The cleaner stands on this part and draws its water through it. Heights are from the pool floor, x forward from the disc's centre.

Above sits a rigid plate, z 31.5 to 36 (35.1 at its sides), with corners (x, ±y) −49, 20; −18, 51; 24, 51; 59, 34. Four tongues on its edge stand out 3 mm, are 36 mm long; two, 1.6 mm high, are centred at x 3 on the sides, two, 2.2 mm high, on the middle line at the ends. The part has to hold on to them and come off for repair.

A soft disc turns freely round it: hole 101 mm, inner rim 3.6 mm thick, its underside near z 7.7. It must neither drop nor ride up.

A rubber valve with a 40 mm flange leaves downward and backward through the part at 45°, its axis passing x 9, z 36. It is changed with this part in place.

Flow is 6,000 litres an hour, with 4 mm grit from the floor and 8 mm leaves from above the disc. The cleaner weighs 1.35 kg and slides on vinyl liners. We need 60,000 a year.

Sliding on a liner, stretching over tongues and letting a disc snap on all call for a tough, elastic material, so the pad is injection-moulded TPU.

The sole is 118 mm across and 7.5 mm thick; the neck above it is 100 mm, which gives the disc 0.5 mm a side. The sole carries the disc. Two side lugs and two front posts end at z 11.7 and keep it down.

Arches 5 mm high through toe and heel admit 4 mm grit, with 700 mm² together. Three ports in the front of the neck, 10 mm high, take the leaves. At 6,000 litres an hour the two sets together pass about 1.3 m/s.

The bore is 92 mm and flares below z 8, so that the slanting valve can be worked past the heel.

The rim has a pocket for the plate and four grooves for its tongues. It strips out of the mould as it later stretches over the plate. Slides form the track and the ports.

CAD program (CadQuery, mm):

```python
"""Foot pad."""

import math
import cadquery as cq

DRAFT, CORE_DRAFT = 1, 0.6
WALL = 2.5
SLIP_PLAY = 0.15
SOLE_R, SOLE_H, SOLE_ROUND, NECK_R, NECK_WALL = 59, 7.5, 2.8, 50, 4
RELIEF_W, RELIEF_H, RELIEF_RAMP = 80, 5, 10  # arches in the sole, at toe and heel: 700 mm2 for the water that sweeps the floor
RIM_Z0, RIM_Z1, RIM_DRAFT, RIM_TOP_ROUND, RIM_FOOT_ROUND = 26.5, 36.5, 2, 3.5, 2.5
RIM_OUTSIDE = [(-60.5, 25, 5), (-23, 62.5, 5), (27, 62.5, 5), (49, 54, 4.5), (53, 46.5, 2), (68, 39, 4.5)]  # one side: x, y, corner radius
HEEL_X, TOE_X, PLATE_Y = -49, 59, 51
RIM_INSIDE = [(HEEL_X, 20, 0), (-18, PLATE_Y, 0), (24, PLATE_Y, 0), (TOE_X, 34, 0)]
TONGUE_X, TONGUE_L, TONGUE_W, TONGUE_T = 3, 36, 3, 2.2  # the pad is stretched over four tongues on the edge of the frame's plate
TRACK_PLAY, BOSS_T = 0.2, 3.6
TRACK_TOP = SOLE_H + BOSS_T + 3 * TRACK_PLAY  # the lugs and posts end here, over the disc
LUG_X0, LUG_X1, LUG_Y, LUG_T = -7, 15, 61.5, 4
POST_X, POST_Y, POST_W, POST_FOOT_W, POST_FOOT_H = 57, 17, 4, 13, 3
PORT_Z, PORT_H, PORT_DEPTH = 20, 10, 35  # ports in the front of the neck take the leaves that ride over the disc
PORTS = [(0, 24), (-31, 20), (31, 20)]  # y, width
PLATE_Z0 = 31.5


def slope(length, angle=CORE_DRAFT):
    return length * math.tan(math.radians(angle))


def outline(corners, plane="XY", offset=0):
    """A sketch through corners (u, v) or (u, v, radius), placed on a workplane."""
    if sum(a[0] * b[1] - a[1] * b[0] for a, b in zip(corners, corners[1:] + corners[:1])) < 0:
        corners = corners[::-1]
    sketch = cq.Sketch().polygon([c[:2] for c in corners + corners[:1]])
    for u, v, radius in (c for c in corners if len(c) > 2 and c[2]):
        sketch = sketch.reset().vertices(cq.selectors.NearestToPointSelector((u, v, 0))).fillet(radius)
    return cq.Workplane(plane).workplane(offset=offset).placeSketch(sketch.reset())


def turned(corners):
    """A round piece, from half its section: corners (radius, z)."""
    return outline(corners, "XZ").revolve(360, (0, 0, 0), (0, 1, 0))


def both_sides(half):
    return half + [(x, -y, radius) for x, y, radius in reversed(half)]


def plate_ends():
    """The x of the plate's heel and toe."""
    # The straight ends are crowned, for the frame's draft
    return HEEL_X - slope(RIM_INSIDE[0][1]), TOE_X + slope(RIM_INSIDE[-1][1])


def plate_outline(beyond):
    """The corners of the inner edge of the pad's rim, moved outward."""
    heel, toe = plate_ends()
    corners = [c[:2] for c in both_sides(RIM_INSIDE)]
    corners = [(heel, 0), *corners[:len(RIM_INSIDE)], (toe, 0), *corners[len(RIM_INSIDE):]]
    edge = cq.Workplane("XY").polyline(corners).close().offset2D(beyond, "intersection")
    moved = [vertex.toTuple()[:2] for vertex in edge.vertices().vals()]
    return sorted(moved, key=lambda c: math.atan2(c[1], c[0]))


def tongues(play):
    """The tongues of the frame's plate; with play, their grooves in the pad."""
    top = PLATE_Z0 + TONGUE_T + play
    # A cross, whose four arms stand out of the plate
    cross = (
        cq.Workplane("XY", origin=(0, 0, PLATE_Z0))
        .rect(3 * SOLE_R, TONGUE_L + 2 * play)
        .extrude(top - PLATE_Z0)
        .moveTo(TONGUE_X, 0)
        .rect(TONGUE_L + 2 * play, 3 * SOLE_R)
        .extrude(top - PLATE_Z0)
    )
    plate = outline(plate_outline(TONGUE_W + play), offset=PLATE_Z0).extrude(top - PLATE_Z0)
    # The flat top falls, for the frame's draft
    eaves = top - slope(SOLE_R, CORE_DRAFT)
    roof = [(-SOLE_R, PLATE_Z0), (SOLE_R, PLATE_Z0), (SOLE_R, eaves), (0, top), (-SOLE_R, eaves)]
    return cross.intersect(plate).intersect(outline(roof, "YZ").extrude(2 * SOLE_R, both=True))


def pad_bore():
    """The water way through the pad: radius, z. It flares, so that the valve goes in and out with the pad on."""
    bore = NECK_R - NECK_WALL
    return [(0, -1), (bore + 4, -1), (bore + 3, RELIEF_H), (bore, RELIEF_H + 3), (bore - slope(RIM_Z1, DRAFT), RIM_Z1), (0, RIM_Z1)]


bore = NECK_R - NECK_WALL

# The angular rim; its underside is drafted for the slides
pad = (
    outline(both_sides(RIM_OUTSIDE), offset=RIM_Z0)
    .extrude(RIM_Z1 - RIM_Z0, taper=RIM_DRAFT)
    .faces(">Z").edges().fillet(RIM_TOP_ROUND)
    .faces("<Z").edges().fillet(RIM_FOOT_ROUND)
)
underside = [(0, RIM_Z0 - 1), (2 * NECK_R, RIM_Z0 - 1), (2 * NECK_R, RIM_Z0 + 1.4), (NECK_R - 1, RIM_Z0 + 0.1), (0, RIM_Z0 + 0.1)]
pad = pad.cut(turned(underside))

# Sole and neck: the disc's track
pad = pad.union(turned([(0, 0), (SOLE_R, 0, SOLE_ROUND), (SOLE_R, SOLE_H - 0.4, 0.6), (NECK_R, SOLE_H), (NECK_R, RIM_Z0 + 1), (0, RIM_Z0 + 1)]))

# The arch through the sole joins the room under the disc to the suction
foot, crown = RELIEF_W / 2, RELIEF_W / 2 - RELIEF_RAMP
relief = [(-foot, -1), (foot, -1), (foot, 0), (crown, RELIEF_H, RELIEF_RAMP), (-crown, RELIEF_H, RELIEF_RAMP), (-foot, 0)]
pad = pad.cut(outline(relief, "YZ").extrude(SOLE_R + 1, both=True))

# Lugs and posts that keep the disc down
for side in (1, -1):
    lug = [(LUG_X0, LUG_Y - 0.3, 1), (0, LUG_Y), (LUG_X1, LUG_Y - 0.4, 1), (LUG_X1, LUG_Y - LUG_T + 0.4, 1), (WALL / 2, LUG_Y - LUG_T),
           (WALL / 2, NECK_R - 1), (-WALL / 2, NECK_R - 1), (-WALL / 2, LUG_Y - LUG_T), (LUG_X0, LUG_Y - LUG_T + 0.3, 1)]
    lug = [(c[0], side * c[1], *c[2:]) for c in lug]
    pad = pad.union(outline(lug, offset=TRACK_TOP).extrude(RIM_Z0 + RIM_FOOT_ROUND - TRACK_TOP))
for width, height in [(POST_W, RIM_Z0 + 2 - TRACK_TOP), (POST_FOOT_W, POST_FOOT_H)]:
    posts = (
        cq.Workplane("YZ", origin=(bore - NECK_WALL, 0, 0))
        .pushPoints([(side * POST_Y, TRACK_TOP + height / 2) for side in (1, -1)])
        .rect(width, height)
        .extrude(POST_X - bore + NECK_WALL, taper=DRAFT)
    )
    pad = pad.union(posts)

pad = pad.cut(turned(pad_bore()))

for y, width in PORTS:
    port = cq.Sketch().rect(width, PORT_H).vertices().fillet(1.5).reset()
    pad = pad.cut(
        cq.Workplane("YZ", origin=(NECK_R + 1, y, PORT_Z))
        .placeSketch(port)
        .extrude(-PORT_DEPTH, taper=DRAFT)
    )

# Pocket for the frame's plate, with the grooves for its tongues
pocket = plate_outline(SLIP_PLAY + slope(RIM_Z1 - PLATE_Z0, DRAFT))
pad = pad.cut(outline(pocket, offset=RIM_Z1).extrude(PLATE_Z0 - RIM_Z1, taper=DRAFT))
pad = pad.cut(tongues(SLIP_PLAY))

result = pad
```
